The control head of a walk-behind truck is split into two shells; this is the one the operator sees. z runs up from the head's foot, y across, x out from the joint plane at x = 0.
- A 50 mm square arm enters 70 mm deep, with M5 rivet nuts at z 20 and 50.
- Two loop handles, 28 mm tube, enter from each side at y 34, z 58 and y 24, z 266. 4.2 mm tapping screws cross them 11 mm further out, into the other shell.
- Throttle unit 40 × 52 × 40 at z 205, its 10 mm shaft along y.
- Reversing switch 24 × 34, in the top at z 298, with a 32 mm flange from z 274 to 282.
- Adhesive keypad 44 × 60 at z 142, lead behind.
- An operator pulls 300 N on the handles. 100 a year.

Five bought or separate units have to be gripped without brackets, so the seats are built into the shell. The seats open at the joint plane and would need no side cores, but the hollows behind them could not be drawn from a moulding tool, and at 100 a year one would not pay. Sintered PA12 needs neither draft nor tool.

The skin is 3.5 mm, measured level, and thickens only round the seats; where the sides flare out below the lower handles it is just under 3 mm square to the surface. The arm's socket is 0.25 mm clear per side. A 300 N pull at z 170 puts 40 N m into it, about 1 MPa at the edge of the tube. The joint plane cuts the handle sockets, the throttle's pocket and the switch's groove in half, so these are laid in and then shut in by the screws that also cross the handles. They are held with play, not squeezed: 0.15 mm all round the tubes, which lets the grips rock by about 1 mm, and 0.2 mm per side at the throttle and the switch. That is not yet a grip: before the shells are closed, each tube end must get one turn of 0.15 mm tape, and the throttle and the switch 0.2 mm tape on their sides.

Screw heads sink into 9 and 10.5 mm counterbores, out of the operator's palms. The keypad has a flat pocket at x 33, so its edges don't peel, with a 14 mm hole for the lead.

The model, in build123d:

```python
"""Back shell."""

from functools import cache
from build123d import *

UP = (0, 0, 1)
AFT = (1, 0, 0)
FAR = (0, 1, 0)
SIDES = (-1, 1)
CLEAR = {3: 3.4, 4: 4.5, 5: 5.5, 6: 6.6, 8: 9, 10: 11, 12: 13.5, 16: 17.5}
ARM_BOX = 50
HEAD_ROWS = ((0, 33, 33), (28, 46, 35), (58, 66, 36), (92, 60, 36), (135, 44, 36), (195, 45, 36), (250, 58, 35), (278, 58, 32), (298, 48, 28))
HEAD_GRIP, HEAD_SCREWS, HANDLE_D, HANDLE_LOW, HANDLE_HIGH, THROTTLE_Z = 70, (20, 50), 28, (34, 58), (24, 266), 205
HANDLE_PINS = [(side * (y + 11), z) for y, z in (HANDLE_LOW, HANDLE_HIGH) for side in SIDES]


def outline(plane, corners):
    """A sketch through corners (u, v), or (u, v, radius) where one is rounded."""
    with BuildSketch(plane) as sketch:
        Polygon(*[c[:2] for c in corners], align=None)
        for u, v, radius in (c for c in corners if len(c) > 2 and c[2]):
            fillet(sketch.vertices().sort_by_distance((u, v, 0))[0], radius)
    return sketch.sketch


def frame(us, vs, radius=0):
    """The corners of a rectangle."""
    return [(us[0], vs[0], radius), (us[1], vs[0], radius), (us[1], vs[1], radius), (us[0], vs[1], radius)]


def span(half):
    return (-half, half)


def along(points, x):
    return [(x, y, z) for y, z in points]


def slab(plane, corners, thickness, mode=Mode.ADD):
    extrude(outline(plane, corners), thickness, dir=plane.z_dir, mode=mode)


def block(xs, ys, zs, radius=0, mode=Mode.ADD):
    slab(Plane.XY.offset(zs[0]), frame(xs, ys, radius), zs[1] - zs[0], mode)


def rod(d, length, points=((0, 0, 0),), way=UP, mode=Mode.ADD):
    with Locations(*[Plane(point, z_dir=way).location for point in points]):
        Cylinder(d / 2, length, align=(Align.CENTER, Align.CENTER, Align.MIN), mode=mode)


def drill(d, depth, points=((0, 0, 0),), way=UP):
    rod(d, depth, points, way, Mode.SUBTRACT)


BOX_R = 6
THROTTLE_BODY, KEYPAD, BELLY_STEM, HEAD_SEAT, HEAD_WALL = (20, 26, 20), (22, (112, 172)), (12, 17), 20, 3.5


def head_loft(inset):
    sections = []
    for z, wide, deep in HEAD_ROWS:
        with BuildSketch(Plane.XY.offset(z), mode=Mode.PRIVATE) as section:
            RectangleRounded(2 * (deep - inset), 2 * (wide - inset), (16 if z else 11) - inset)
        sections.append(section.sketch)
    loft(sections)


@cache
def head_body():
    """The tiller head: a skin with a sleeve for the arm, sockets for the handles, and seats for the switches."""
    top, sleeve = HEAD_ROWS[-1][0], ARM_BOX / 2 + HEAD_WALL
    with BuildPart() as hollow:
        head_loft(HEAD_WALL)
        block(span(40), span(70), (top - HEAD_WALL, top), mode=Mode.SUBTRACT)
        block(span(40), span(sleeve), (0, HEAD_GRIP + HEAD_WALL), mode=Mode.SUBTRACT)
        x, y, z = (size + HEAD_WALL for size in THROTTLE_BODY)
        block(span(x), span(y), (THROTTLE_Z - z, THROTTLE_Z + z), mode=Mode.SUBTRACT)
        drill(20, 140, [(0, -70, THROTTLE_Z)], FAR)
        block(span(BELLY_STEM[0] + 8), span(BELLY_STEM[1] + 4), (top - 28, top), mode=Mode.SUBTRACT)
        block((29, 40), span(KEYPAD[0] + 4), (KEYPAD[1][0] - 4, KEYPAD[1][1] + 4), mode=Mode.SUBTRACT)
        drill(16, 80, along(HANDLE_PINS, -40), AFT)
        for y, z in (HANDLE_LOW, HANDLE_HIGH):
            for side in SIDES:
                drill(HANDLE_D + 2 * HEAD_WALL, 50, [(0, side * (y - HEAD_WALL), z)], (0, side, 0))
    with BuildPart() as head:
        head_loft(0)
        add(hollow.part, mode=Mode.SUBTRACT)
        block(span(ARM_BOX / 2 + 0.25), span(ARM_BOX / 2 + 0.25), (0, HEAD_GRIP), BOX_R, Mode.SUBTRACT)
        block(span(20), span(20), (HEAD_GRIP, THROTTLE_Z), 6, Mode.SUBTRACT)
        x, y, z = (size + 0.2 for size in THROTTLE_BODY)
        block(span(x), span(y), (THROTTLE_Z - z, THROTTLE_Z + z), mode=Mode.SUBTRACT)
        drill(12, 140, [(0, -70, THROTTLE_Z)], FAR)
        block(span(BELLY_STEM[0] + 0.2), span(BELLY_STEM[1] + 0.2), (THROTTLE_Z, top), mode=Mode.SUBTRACT)
        block(span(BELLY_STEM[0] + 4.2), span(BELLY_STEM[1] + 0.2), (top - 24.2, top - 15.8), mode=Mode.SUBTRACT)
        for y, z in (HANDLE_LOW, HANDLE_HIGH):
            for side in SIDES:
                drill(HANDLE_D + 0.3, 50, [(0, side * y, z)], (0, side, 0))
    return head.part


with BuildPart() as shell:
    add(head_body())
    split(bisect_by=Plane.YZ, keep=Keep.TOP)
    drill(4.6, 50, along(HANDLE_PINS, 0), AFT)
    drill(9, 30, along(HANDLE_PINS, HEAD_SEAT), AFT)
    drill(CLEAR[5], 50, [(0, 0, z) for z in HEAD_SCREWS], AFT)
    drill(10.5, 20, [(ARM_BOX / 2 + 6, 0, z) for z in HEAD_SCREWS], AFT)
    block((33, 50), span(KEYPAD[0] + 0.3), (KEYPAD[1][0] - 0.3, KEYPAD[1][1] + 0.3), mode=Mode.SUBTRACT)
    drill(14, 50, [(0, 0, sum(KEYPAD[1]) / 2)], AFT)

result = shell.part
```
